The tilt drive of an outdoor camera has to breathe without letting water in, and to be purged with dry air in the workshop. Its end cover does both. Twelve a year.

The housing is 66 mm outside with a 61 mm bore. Three standoffs inside it have M2.5 threads on a 27 mm radius; their ends are the datum, z outward, and the housing's rim lies at z = 3.8. Wiring may reach z = 0.

To be fitted: one membrane vent with an M8 × 1 thread 5 mm long, 13 mm across flats and 5.5 mm high; two M2.5 × 6 sealing screws, heads 1.4 mm high, to close the purge ports; and three M2.5 × 10 sealing screws with the same heads to hold the cover, as water must not pass their holes either. The cover is on the outer side of the camera, where it gets knocked in handling, so shield the fittings as far as you can.

Like most covers on a round bore it is turned, from 6061, with its rings and holes finished on the mill. A 60.9 mm spigot with an O-ring groove seals in the bore and rests on the standoffs.

Knocks decide the outside. Two raised rings end at z = 13.5, one at the rim and one 46 mm across. The three cover screws lie 8 mm deep between them. Inside the inner ring the face is 6 mm down, so the purge screws' heads and the vent, whose top is at z = 13, stay below its edge. Rings that end at z = 9.5 would cover the screws' heads too, but leave the vent 3.5 mm proud, where a knock can break it and let water in. The higher rings make the whole only 0.5 mm longer, as the vent would reach z = 13 anyway. A flat knock lands on them; a sharp corner can still reach in. The vent is tightened with a socket, as a flat spanner doesn't reach its hexagon. The rings' edges have bevels of about 1 mm.

The centre is 3.5 mm thick for the vent's thread. Behind it a recess 46 mm wide and 4 deep keeps the thread's end clear of the wiring.

The model, in build123d:

```python
"""Tilt cap."""

import math
from types import SimpleNamespace
from build123d import *

THREAD = {2.5: (0.45, 2.9, 4.5, 2), 3: (0.5, 3.4, 5.5, 2.5), 4: (0.7, 4.5, 7, 3), 5: (0.8, 5.5, 8.5, 4), 8: (1.25, 9, 13, 6)}
BEARING_B = 9
CHAMBER_D = 61
RING_T, BOARD_T, LOW_POST, HIGH_POST = 2, 1.6, 6, 12
POST_R, POST_ANGLES = 27, (60, 180, 300)
NUT_T = 5.5
ENCODER_SEAT = 0.4
CAP_SPIGOT, CAP_T, CAP_DISH, CAP_DISH_D, CAP_ROOM_D, CAP_GROOVE_D, CAP_GROOVE = 4, 2.5, 1, 60, 46, 58.6, (1, 3)
TILT_RIM, TILT_RING, TILT_FIELD, TILT_BEVEL = 7, (46, 39), 6, 1  # the tilt cap's two rings stand this much higher than a plain cap, and end 0.5 above the vent
PURGE_PORTS = [(-5, 14), (5, 14)]


def drive_sizes(od, motor, stack, coil, gap_d, bore, flange, lead_r, mouth=0, board=True):
    """Stations along a drive unit, from the sizes of its motor."""
    s = SimpleNamespace(od=od, motor=motor, stack=stack, coil=coil, gap_d=gap_d, bore=bore, flange=flange, lead_r=lead_r, mouth=mouth, driven=board)
    s.stator = flange + 1.5 + coil
    s.floor = s.stator + stack + coil + 2.5
    s.deck = s.floor + 1.5 + 2 * BEARING_B
    s.seat = s.deck - (2 * BEARING_B if board else BEARING_B + 1)
    s.arm = s.deck - 9.5
    s.board = s.deck + RING_T + LOW_POST
    s.cap = (s.board + BOARD_T if board else s.deck + RING_T) + HIGH_POST
    s.rim = s.cap + CAP_SPIGOT - 0.2
    s.end = s.deck + NUT_T - ENCODER_SEAT - 0.2
    return s


HUB = drive_sizes(od=66, motor=60, stack=25, coil=4.5, gap_d=43, bore=33, flange=4, lead_r=26.5)  # roll and tilt
DOWN = (Align.CENTER, Align.CENTER, Align.MAX)


def polar(r, *angles):
    return [(r * math.cos(math.radians(a)), r * math.sin(math.radians(a))) for a in angles]


def at(points, z):
    return [Pos(x, y, z) for x, y in points]


def under(points, z):
    return [Pos(x, y, z) * Rot(180, 0, 0) for x, y in points]


def steps(*rows):
    """A turned contour as (radius, z), from rows of (diameter, from, to) with optional chamfers at both ends (negative in a bore)."""
    points = []
    for d, z0, z1, *edge in rows:
        a, b = edge or (0, 0)
        points += [(d / 2 - a, z0), (d / 2, z0 + abs(a)), (d / 2, z1 - abs(b)), (d / 2 - b, z1)]
    return list(dict.fromkeys(points))


def turned(outside, inside):
    with BuildSketch(Plane.XZ) as section:
        Polygon(*outside, *inside[::-1], align=None)
    revolve(section.sketch, Axis.Z)


def bore(places, d, depth):
    with Locations(*places):
        Cylinder(d / 2, depth, align=DOWN, mode=Mode.SUBTRACT)


def clear(places, m, depth):
    bore(places, THREAD[m][1], depth)


POSTS = polar(POST_R, *POST_ANGLES)


def cap_contour(s, rim=0):
    spigot, top = CHAMBER_D - 0.1, CAP_SPIGOT + CAP_T + rim
    return (steps((spigot, 0, CAP_GROOVE[0], 0.3, 0), (CAP_GROOVE_D, *CAP_GROOVE), (spigot, CAP_GROOVE[1], CAP_SPIGOT), (s.od, CAP_SPIGOT, top, 0, 1.2)),
            [(CAP_ROOM_D / 2, 0), (CAP_ROOM_D / 2, CAP_SPIGOT), (0, CAP_SPIGOT), (0, top)])


TILT_TOP = CAP_SPIGOT + CAP_T + TILT_RIM

with BuildPart() as part:
    turned(*cap_contour(HUB, TILT_RIM))
    with BuildSketch(Plane.XY.offset(TILT_TOP)):  # the screws lie between the rings
        Circle(CAP_DISH_D / 2)
        Circle(TILT_RING[0] / 2, mode=Mode.SUBTRACT)
    extrude(amount=-TILT_RIM - CAP_DISH, mode=Mode.SUBTRACT)
    bore([Pos(0, 0, TILT_TOP)], TILT_RING[1], TILT_FIELD)
    chamfer(part.edges().group_by(Axis.Z)[-1].sort_by(SortBy.RADIUS)[:3], TILT_BEVEL)
    clear(under(POSTS, 0), 2.5, TILT_TOP)
    bore([Pos(0, 0, TILT_TOP)], 8, TILT_TOP)
    bore(at(PURGE_PORTS, TILT_TOP), 2.5, TILT_TOP)

result = part.part
```
